A mower's rear bumper ties its two side frames together. At each end, its folded 3 mm wing needs a foot that can be unbolted from the frame.

Side view in mm, from the lowest bolt, x to the rear, z up:
- The frame is 10 mm plate with M10 threads at (0, 0), (0, 44) and (-38, 58).
- The wing comes round behind the frame's rear edge, at x = 21, and ends level with the frame's outer face. Its inner side runs through (26, -24), (26, 62) and (-61, 93.5), with a 6 mm bend at the middle point.
- A moving track passes 20 mm outside the frame's face.
- Load: half the pull of a recovery rope on a 45° slope, 2.1 kN to the rear, with the bending that the bumper adds
- Mud; 300 a year

The wing ends level with the frame's outer face, so a flat plate laid on that face meets the wing's end and can be welded to it. It is flat and alike on both sides, and laser cutting gives outline and holes together. I choose S355, because the bumper's bending comes into the plate on top of the rope's pull.

The running track limits the thickness. Plate of 5 mm, a 2 mm washer and a 6.4 mm bolt head take 13.4 mm of the 20, leaving 6.6 mm for the track to wander. A bolt needs more than that to come out of its thread, so the track comes off before the bumper is unbolted.

Two edges follow the wing's inner side, and the corner between them has the wing's own 6 mm radius. The front edge slants from (-61, 93.5) down to (-39, -24), so it encloses the upper front bolt with little waste.

The holes are 11 mm. In plain shear each bolt takes 2.1 / 3 = 0.7 kN. The bending has to be proved by a pull test.

The model, in OpenSCAD:

```openscad
// Bumper end. x to the rear, z up, in the mower's own coordinates: the lowest bolt, the brief's datum, is at x = 1114, z = 134.

$fn = 96;

CLEAR_10 = 11;  // clearance hole
END_T = 5;
WING_R = 6;
BUMPER_BOLTS = [[1114, 134], [1114, 178], [1076, 192]];
BUMPER_END = [[1140, 110], [1140, 196], [1053, 227.5], [1075, 110]];

function unit(v) = v / norm(v);

// Centre of the arc of radius r that rounds corner p between its neighbours.
function arc_centre(before, p, after, r) =
    let (a = unit(before - p), b = unit(after - p), half = acos(a * b) / 2)
    p + unit(a + b) * r / sin(half);

// The convex face through corners (u, v, radius).
module outline(corners) {
    n = len(corners);
    points = [for (c = corners) [c[0], c[1]]];
    hull()
        for (k = [0 : n - 1])
            translate(arc_centre(points[(k + n - 1) % n], points[k], points[(k + 1) % n], corners[k][2]))
                circle(r = corners[k][2]);
}

// Round holes for the sketch.
module circles(diameter, spots) {
    for (p = spots)
        translate(p)
            circle(d = diameter);
}

// A plate of thickness t about the XZ plane.
module flat_plate(corners, t, diameter, spots) {
    rotate([90, 0, 0])
        linear_extrude(height = t, center = true)
            difference() {
                outline(corners);
                circles(diameter, spots);
            }
}

// The outline of an end plate whose second corner lies in the wing's bend.
function wing_end(corners) =
    [for (k = [0 : len(corners) - 1]) [corners[k][0], corners[k][1], k == 1 ? WING_R : 3]];

flat_plate(wing_end(BUMPER_END), END_T, CLEAR_10, BUMPER_BOLTS);
```
